This link joins a robot's shoulder and elbow, whose parallel axes are 670 mm apart. Sideways distances are from the robot's mid-plane; angles run from forward toward the elbow.

- Shoulder reducer face at 127 mm: 140 mm rim, nine M12 on 108 mm
- Elbow reducer face at 90 mm: 94 mm rim, nine M8 on 71 mm
- Both patterns: threes, 22° apart, centred on 30°, 150°, 270°
- Grease outlets: 47 mm out at 210° (shoulder), 28 mm at 330° (elbow)
- Neighbouring housings end at 116.5 mm; cable rings reach 100 and 75 mm radius
- Lip seals in these housings run on this link's near faces, at about 105 and 80 mm radius
- Reducer cases, which turn against this link: 160 mm across, ending at 119 mm (shoulder); 113 mm across, ending at 83 mm (elbow)
- Stop blocks, 44 × 26 mm, on the centreline, 131 mm from the shoulder and 102 mm from the elbow
- 6 mm gauge pins: 118 mm at 220° (shoulder), 94 mm at 55° (elbow)

Shoulder torque peaks at 1,300 N m; a crash puts 27 kN on the shoulder stop. A 13 mm harness runs inside and must be reachable; its earth wire ends on this link, under an M5 screw. Covers and clips follow your design. Water jets outside. 400 a year.

Stiffness decides this part, so it is a closed box in ductile iron. At its 118 mm waist, with 7 mm walls, the section modulus is about 50,000 mm³; the full 1,300 N m gives only 26 MPa. A crash is harder: 27 kN at 131 mm makes about 3,500 N m, and so at most 71 MPa here, still far below the iron's yield point of some 250 MPa.

Sand casting suits 400 a year. The arm is cast lying flat round one long core, which forms the cable way and a ring in each hub. Three hand holes, 66 to 80 mm across, and curved slots in the hubs reach the harness.

The hubs' near faces stand at 118 mm, a 1.5 mm gap from the housings. They are milled smooth for the lip seals, which keep water out of the gap. A neck reaches in to the elbow reducer. Wells from the far side lead to the reducer screws, over webs of 20 and 16 mm. Both reducer seats are milled in one set-up, which keeps the axes parallel.

Each stop block sits in a pocket 5 mm deep, so the pocket's edge takes the blow and the two M6 screws carry no shear. The gauge-pin holes are reamed through cast ears.

The model, in CadQuery:

```python
"""Upper arm."""

import math
import cadquery as cq


class Holes:
    def __init__(self, way, mouth, points, d, depth, kind="clear", sink=()):
        self.way = way
        self.mouth = mouth
        self.points = points
        self.d = d
        self.depth = depth
        self.kind = kind  # clear, tapped (through), blind (tapped) or reamed (through)
        self.sink = sink  # counterbore or spot face: diameter, and height above the mouth


class Seat:
    def __init__(self, mouth, floor, d, at=(0, 0), lead=0.5):
        self.mouth = mouth
        self.floor = floor
        self.d = d
        self.at = at
        self.lead = lead  # lead-in chamfer


class Cycloid:
    """Heights are from the motor's flange face toward the output."""

    def __init__(self, carrier, out_circle, out_angles, out):
        self.carrier = carrier
        self.out_circle = out_circle
        self.out_angles = out_angles
        self.out = out


def polar(r, angle, u=0, v=0):
    return (u + r * math.cos(math.radians(angle)), v + r * math.sin(math.radians(angle)))


def ring(d, count, first=0, at=(0, 0)):
    return [polar(d / 2, first + 360 * k / count, *at) for k in range(count)]


def grid(us, vs):
    return [(u, v) for u in us for v in vs]


PITCH = {4: 0.7, 5: 0.8}
CLEAR = {8: 9, 12: 13.5}
DRILL_POINT = 140
DRAFT = math.tan(math.radians(1.2))  # on the castings' upright walls
SPOT = 2  # depth of a spot face in a cast skin
ZERO_PIN = 6
UPPER_ARM = 670
CYCLOID_80 = Cycloid(140, 108, (38, 60, 82), 97)
CYCLOID_25 = Cycloid(94, 71, (38, 60, 82), 80)
CRANKS = 3
STOP_SIZE, STOP_SUNK, STOP_FLARE, STOP_SCREWS, STOP_THREAD = (44, 26), 5, 10, [(-12, 0), (12, 0)], 10
J2_STOP_R, J3_STOP_R = 131, 102
HOUSING_R = 110
J2_MOTOR_Y = 30
ARM_Y = 118  # the upper arm's joint face
J2_LOOP_R, J3_LOOP_R = 100, 75  # ring-shaped rooms in which the harness rolls
J2_ZERO_AT = polar(118, 220)
J3_ZERO_AT = polar(94, 55, 0, UPPER_ARM)


def out_ring(c, turn=0, at=(0, 0)):
    return [polar(c.out_circle / 2, turn + a + 360 * k / CRANKS, *at) for k in range(CRANKS) for a in c.out_angles]


J2_NECK_R = 76
J2_WELL_R = 66
J2_WEB = 20
NECK_RIM = 4
ARM_PARTING, ARM_FACE, ARM_WALL = 148, 120, 7
ARM_ROWS = [(20, 104, 199), (100, 89, 199), (180, 77, 198), (260, 68, 194), (340, 62, 186), (420, 59, 177), (500, 59, 171), (580, 66, 171), (660, 80, 171)]  # z, half width, outer face
J2_HUB_Y, J3_HUB_Y, J3_HUB_R = 202, 174, 83
J3_MOTOR_Y, J3_NECK_R, J3_WELL_R, J3_WEB = 10, 52, 43, 16
J2_OUT_Y, J3_OUT_Y = J2_MOTOR_Y + CYCLOID_80.out, J3_MOTOR_Y + CYCLOID_25.out
ELBOW_AT = (0, UPPER_ARM)
J2_HATCH, PLUG_HATCH, J3_HATCH = (0, 158, 40), (0, 250, 36), (0, 548, 33)  # hand holes
J2_SLOTS, J3_SLOTS, HUB_WEB = (88, 20, 14, (180, 240, 300, 360)), (63, 18, 16, (-18, 54, 126, 198)), 10
J2_COVER = [(0, 0, 104), (92, 118, -38), (0, PLUG_HATCH[1], 50), (-92, 118, -38)]
J3_COVER = [(0, J3_HATCH[1], 45), (72, 592, -26), (0, UPPER_ARM, 79), (-72, 592, -26)]
ARM_COVER_THREAD = 6.5
COVER_RIM, STOP_RIM = 1, 4  # how far their pads stand out round the covers and the stop blocks
STOP_Z = (J2_STOP_R, UPPER_ARM - J3_STOP_R)
ARM_SEATS = [Seat(J2_OUT_Y - NECK_RIM, J2_OUT_Y, CYCLOID_80.carrier), Seat(J3_OUT_Y - NECK_RIM, J3_OUT_Y, CYCLOID_25.carrier, ELBOW_AT)]
ARM_HOLES = {
    "J2 carrier": Holes("+Y", J2_OUT_Y + J2_WEB, out_ring(CYCLOID_80, 90), CLEAR[12], J2_WEB, sink=(20, SPOT + 1)),
    "J3 carrier": Holes("+Y", J3_OUT_Y + J3_WEB, out_ring(CYCLOID_25, 90, ELBOW_AT), CLEAR[8], J3_WEB, sink=(14, SPOT + 2)),
    "J2 cover": Holes("+Y", J2_HUB_Y, [*(polar(99, a) for a in (30, 150, 210, 270, 330)), *grid((-50, 50), (92,)), *grid((-46.5, 46.5), (170,)), *(polar(43, a, 0, PLUG_HATCH[1]) for a in (0, 90, 180))], 4, ARM_COVER_THREAD, "blind"),
    "J3 cover": Holes("+Y", J3_HUB_Y, [*ring(148, 5, 18, ELBOW_AT), *(polar(39, a, 0, J3_HATCH[1]) for a in (0, 180, 270))], 4, ARM_COVER_THREAD, "blind"),
    "tie plate": Holes("+Y", 148, grid((-7, 7), (PLUG_HATCH[1] + 28,)), 4, 10, "blind"),
    "J2 clip": Holes("+Y", 166, [(-12, J2_HATCH[1])], 5, 12, "blind"),
    "earth": Holes("+Y", 166, [(16, J2_HATCH[1])], 5, 10, "blind", (20, SPOT)),
    "J3 clip": Holes("+Y", 138, [(-5, J3_HATCH[1])], 5, 12, "blind"),
    "J2 grease": Holes("+Y", J2_OUT_Y + J2_WEB, [polar(47, 210)], 8, J2_WEB, "tapped", (14, SPOT + 1)),
    "J3 grease": Holes("+Y", J3_OUT_Y + J3_WEB, [polar(28, 330, *ELBOW_AT)], 8, J3_WEB, "tapped", (14, SPOT + 1)),
    "stops": Holes("-Y", ARM_Y + STOP_SUNK, [(u, z + v) for z in STOP_Z for u, v in STOP_SCREWS], 6, STOP_THREAD, "tapped"),
    "zeros": Holes("-Y", ARM_FACE, [J2_ZERO_AT, J3_ZERO_AT], ZERO_PIN, ARM_PARTING - ARM_FACE, "reamed"),
}


def corners(points):
    """A closed path through corners. Each step of a path is (end, a point half way along its arc, or None for a line)."""
    path = []
    for k, corner in enumerate(points):
        here, size = cq.Vector(*corner[:2]), corner[2] if len(corner) > 2 else 0
        if not size:
            path.append((here, None))
            continue
        back, ahead = ((cq.Vector(*points[i % len(points)][:2]) - here).normalized() for i in (k - 1, k + 1))
        half = back.getAngle(ahead) / 2
        leg = size / math.tan(half)
        middle = here + (back + ahead).normalized() * (size * (1 / math.sin(half) - 1))
        path += [(here + back * leg, None), (here + ahead * leg, middle)]
    return path


def around(circles, grow=0):
    """A closed path drawn tight round circles (u, v, r), anticlockwise; a negative r is a hollow."""
    circles = [(u, v, r + grow) for u, v, r in circles]
    normals = [math.degrees(math.atan2(b[1] - a[1], b[0] - a[0]) - math.acos((a[2] - b[2]) / math.dist(a[:2], b[:2]))) for a, b in zip(circles, circles[1:] + circles[:1])]
    path = []
    for k, (u, v, r) in enumerate(circles):
        first, sweep = normals[k - 1], (normals[k] - normals[k - 1]) % 360 - 360 * (r < 0)
        path += [(cq.Vector(*polar(r, first, u, v)), None), (cq.Vector(*polar(r, first + sweep, u, v)), cq.Vector(*polar(r, first + sweep / 2, u, v)))]
    return path


def level(y):
    """A workplane at that height, with its axes along X and Z"""
    return cq.Workplane("XZ", origin=(0, y, 0))


def draw(plane, path):
    start = path[-1][0]
    wire = plane.moveTo(start.x, start.y)
    for end, middle in path:
        wire = wire.lineTo(end.x, end.y) if middle is None else wire.threePointArc((middle.x, middle.y), (end.x, end.y))
    return wire.close()


def prism(path, h0, h1):
    return draw(level(h0), path).extrude(h0 - h1)


def bosses(points, d, h0, h1):
    return level(h0).pushPoints(points).circle(d / 2).extrude(h0 - h1)


def tapered(outline, heights):
    """A ruled loft through outline(y)."""
    return cq.Workplane(obj=cq.Solid.makeLoft([draw(level(y), outline(y)).val() for y in heights], True))


def turned(profile, at=(0, 0), turn=0):
    """A profile of (radius, y), revolved about Y; it is drawn on the side turned from X toward Z."""
    c, s = polar(1, turn)
    plane = cq.Plane(origin=(at[0], 0, at[1]), xDir=(c, 0, s), normal=(-s, 0, c))
    return draw(cq.Workplane(plane), corners(profile)).revolve(360, (0, 0), (0, 1))


def drilled(body, holes):
    tools = []
    for h in holes:
        r, out = h.d / 2, -1 if h.way[0] == "-" else 1
        top = [(0, h.sink[1]), (h.sink[0] / 2, h.sink[1]), (h.sink[0] / 2, 0), (r, 0)] if h.sink else [(0, 0), (r, 0)]
        point = [(0, -h.depth)]
        if h.kind == "blind":
            core = round(h.d - PITCH[h.d] + 0.01, 1) / 2
            end = h.depth + 2.5 * PITCH[h.d]  # of the drill's full diameter
            point = [(core, -h.depth), (core, -end), (0, -end - core / math.tan(math.radians(DRILL_POINT / 2)))]
        tool = turned([(u, h.mouth + out * v) for u, v in [*top, (r, -h.depth), *point]]).val()
        tools += [tool.translate(cq.Vector(u, 0, v)) for u, v in h.points]
    return body.cut(cq.Workplane("XY").newObject(tools))


def bored(body, seats):
    for s in seats:
        r = s.d / 2
        body = body.cut(turned([(0, s.floor), (r, s.floor), (r, s.mouth + s.lead), (r + s.lead, s.mouth), (0, s.mouth)], s.at))
    return body


def arc_slots(slots, at=(0, 0)):
    r, width, half, middles = slots
    w, paths = width / 2, []
    for middle in middles:
        path = []
        for side in (1, -1):
            end = middle + side * half
            path += [(polar(r + side * w, end, *at), polar(r + side * w, middle, *at)), (polar(r - side * w, end, *at), polar(w, end + 90 * side, *polar(r, end, *at)))]
        paths.append([(cq.Vector(*end), cq.Vector(*through)) for end, through in path])
    return paths


def beam(wall=0):
    sections = []
    for z, half, outer in ARM_ROWS:
        w, near, far = half - wall, ARM_FACE + wall, outer - wall
        side = [(w - 1.5, near, 11 - wall), (w, ARM_PARTING, 0), (w - 2, far, 17 - wall)]
        path = corners([*side, *((-x, y, r) for x, y, r in reversed(side))])
        sections.append(draw(cq.Workplane("XY", origin=(0, 0, z)), path).val())
    return cq.Workplane(obj=cq.Solid.makeLoft(sections))


HUBS = [((0, 0), HOUSING_R - 1.5, J2_HUB_Y, J2_LOOP_R, J2_NECK_R, J2_WELL_R, J2_OUT_Y, J2_WEB),
        (ELBOW_AT, J3_HUB_R, J3_HUB_Y, J3_LOOP_R, J3_NECK_R, J3_WELL_R, J3_OUT_Y, J3_WEB)]


def stop_outline(z=0, grow=0):
    """Its flanks point at the nearer hub."""
    half, deep = STOP_SIZE[0] / 2, math.copysign(STOP_SIZE[1] / 2 + grow, UPPER_ARM / 2 - z)
    side = [(half + grow / math.cos(math.radians(STOP_FLARE)) + way * abs(deep) * math.tan(math.radians(STOP_FLARE)), z + way * deep, 5 + grow) for way in (-1, 1)]
    return corners([*side, *((-x, *rest) for x, *rest in reversed(side))])


def arm_body():
    body = beam()
    for (at, r, outer, *_), cover, z, ear in zip(HUBS, (J2_COVER, J3_COVER), STOP_Z, ARM_HOLES["zeros"].points):
        hub = [(0, ARM_Y), (r - DRAFT * (ARM_PARTING - ARM_Y), ARM_Y), (r, ARM_PARTING), (r - 1.2, outer - 1.5, 12), (0, outer - 1.5)]
        body = (
            body.union(turned(hub, at, turn=90 if at[1] else 270))
            .union(tapered(lambda y: around(cover, COVER_RIM + 2 * DRAFT * (outer - y)), (outer - 14, outer)))
            .union(tapered(lambda y: stop_outline(z, STOP_RIM + 0.1 * (y - ARM_Y)), (ARM_FACE + 2, ARM_Y)))
            .union(tapered(lambda y: around([(*at, 24), (*ear, 8)], -DRAFT * (ARM_PARTING - y)), (ARM_FACE, ARM_PARTING)))
        )
    return body


def arm_wells(body):
    """They lead to the carrier screws"""
    for at, _, outer, _, _, well, out, web in HUBS:
        body = body.cut(turned([(0, out + web + SPOT), (well, out + web + SPOT, 3), (well + 1, outer + 10), (0, outer + 10)], at))
    return body


def arm_room():
    """The hollow beam, and in each hub a ring for the harness, open to the beam on its rear side"""
    room = (
        beam(ARM_WALL)
        .cut(bosses([(0, 0)], 2 * (HOUSING_R - 2), 100, 220))
        .cut(bosses([ELBOW_AT], 2 * J3_HUB_R, 100, 220))
        .union(prism(corners([(-78, 52), (-28, 70), (-22, 125), (-62, 125)]), 160, J2_HUB_Y - 12))
        .union(prism(corners([(-48, 570), (-14, 570), (-20, 625), (-56, 635)]), 136, J3_HUB_Y - 12))
    )
    for (at, _, outer, loop, neck, *_), hatch, slots in zip(HUBS, (J2_HATCH, J3_HATCH), (J2_SLOTS, J3_SLOTS)):
        room = room.union(turned([(neck, ARM_Y - 10), (loop, ARM_Y - 10), (loop, outer - HUB_WEB, 11), (neck, outer - HUB_WEB, 11)], at))
        room = room.union(bosses([hatch[:2]], 2 * hatch[2], outer - 25, outer + 10))
        for opening in arc_slots(slots, at):
            room = room.union(prism(opening, outer - 25, outer + 10))
    room = room.union(bosses([PLUG_HATCH[:2]], 2 * PLUG_HATCH[2], J2_HUB_Y - 25, J2_HUB_Y + 10))
    room = room.cut(prism(around([(*at, 7) for at in ARM_HOLES["tie plate"].points]), ARM_FACE, ARM_HOLES["tie plate"].mouth))
    for z in STOP_Z:
        room = room.cut(prism(stop_outline(z, 8), ARM_FACE, ARM_Y + STOP_SUNK + STOP_THREAD))
    for name in ("J2 clip", "J3 clip", "earth"):
        h = ARM_HOLES[name]
        room = room.cut(bosses(h.points, 18, ARM_FACE, h.mouth + SPOT * bool(h.sink)))
    return room


arm = arm_body().cut(arm_room())
arm = arm.union(bosses([ELBOW_AT], 2 * J3_NECK_R, J3_OUT_Y - NECK_RIM, ARM_Y + 1))
arm = arm_wells(arm)
arm = arm.cut(bosses([(0, 0)], 2 * J2_NECK_R + 10, ARM_Y, J2_OUT_Y - NECK_RIM))
arm = bored(arm, ARM_SEATS)
for z in STOP_Z:
    arm = arm.cut(prism(stop_outline(z), ARM_Y, ARM_Y + STOP_SUNK))
arm = drilled(arm, ARM_HOLES.values())

result = arm
```
